- One is needed a year, for a contest robot of up to 8 kg that is used indoors.
- It joins the left front and rear posts at the top, serves as a carrying edge, and holds the outer side of a controller.
- Datum: x forward from the rear post's rear face, heights from the posts' tops, inward from their outer faces.
- Posts: outer faces in one plane, M3 screws at x 8 and 258 mm, 6 mm below the tops. Their nuts are fixed in the posts.
- End rails close the space at x 0 and x 266 mm; their level legs pass over it 2 mm above the posts.
- Controller: two upright threaded spacers, 6 mm across, with their upper ends at height 0, at x 23 and 98 mm, 8 mm inward. M3 screws enter from above.
- Load: two such rails share the robot's weight when it is lifted, 39 N each at mid-length.

Lifting governs this rail. With 39 N in the middle of the 250 mm between its post screws, the moment is 39 x 250 / 4 = 2,440 N mm. An angle of 15 x 15 x 2 mm has a section modulus of about 110 mm³, but little keeps it from giving sideways as it bends, and that brings the modulus down to about 84 mm³. So it sees 29 MPa, far below what 6063-T6 bears, and sags about 0.24 mm.

The angle also suits the neighbours. One leg hangs down outside the posts and takes their screws. The other lies on the posts' tops, fills the 2 mm under the end rails, and gives the controller's spacers a flat seat. The end rails stand 266 mm apart. A rail of that length would have no play between them, so a cut 0.5 mm over would hold one of them off its post. The rail is therefore 265 mm long, which leaves 0.5 mm at each end. I saw it to that and drill four 3.4 mm holes in a jig. The post holes are 8 mm below the rail's top face and the spacer holes 10 mm in from its outer face.

The part in CadQuery (millimetres):

```python
"""Left top rail. Its origin is the middle of its outer top edge; x points down, y inward, z rearward.
The constants count x from 2 mm behind the rear post, y from the robot's middle and z from the table."""

import cadquery as cq

LEG, WALL = 15, 2  # the frame's angle
LENGTH, HALF_WIDTH, HEIGHT = 270, 152, 345
POST_REAR = WALL
POST_FRONT = LENGTH - WALL
RAIL_TOP = HEIGHT - WALL  # side rails and crossbars lie under the end rails
POST_SCREW_X = (10, LENGTH - 10)
TOP_SCREW_Z = 335
END_PLAY = 0.5  # room at each end rail, so that a long cut doesn't hold it off its post
CLEARANCE = {2: 2.4, 3: 3.4, 4: 4.5, 6: 6.6, 8: 9, 10: 10.5}
CONTROLLER = 90
BLOCK = 15
CONTROLLER_X, CONTROLLER_Y = 62.5, 89.5
BLOCK_DX, BLOCK_DY = (CONTROLLER - BLOCK) / 2, (CONTROLLER + BLOCK) / 2

RAIL_X = (POST_REAR + END_PLAY, POST_FRONT - END_PLAY)

TOP_POST = [(RAIL_TOP - TOP_SCREW_Z, LENGTH / 2 - x) for x in POST_SCREW_X]
BLOCK_RAIL = [
    (HALF_WIDTH - (CONTROLLER_Y + BLOCK_DY), LENGTH / 2 - (CONTROLLER_X + dx)) for dx in (-BLOCK_DX, BLOCK_DX)
]

rail = (
    cq.Workplane("XY")
    .polyline([(0, 0), (LEG, 0), (LEG, WALL), (WALL, WALL), (WALL, LEG), (0, LEG)])
    .close()
    .extrude((RAIL_X[1] - RAIL_X[0]) / 2, both=True)
)

# Clearance holes
post_holes = cq.Workplane("XZ").pushPoints(TOP_POST).circle(CLEARANCE[3] / 2).extrude(-WALL)
block_holes = cq.Workplane("YZ").pushPoints(BLOCK_RAIL).circle(CLEARANCE[3] / 2).extrude(WALL)

result = rail.cut(post_holes).cut(block_holes)
```
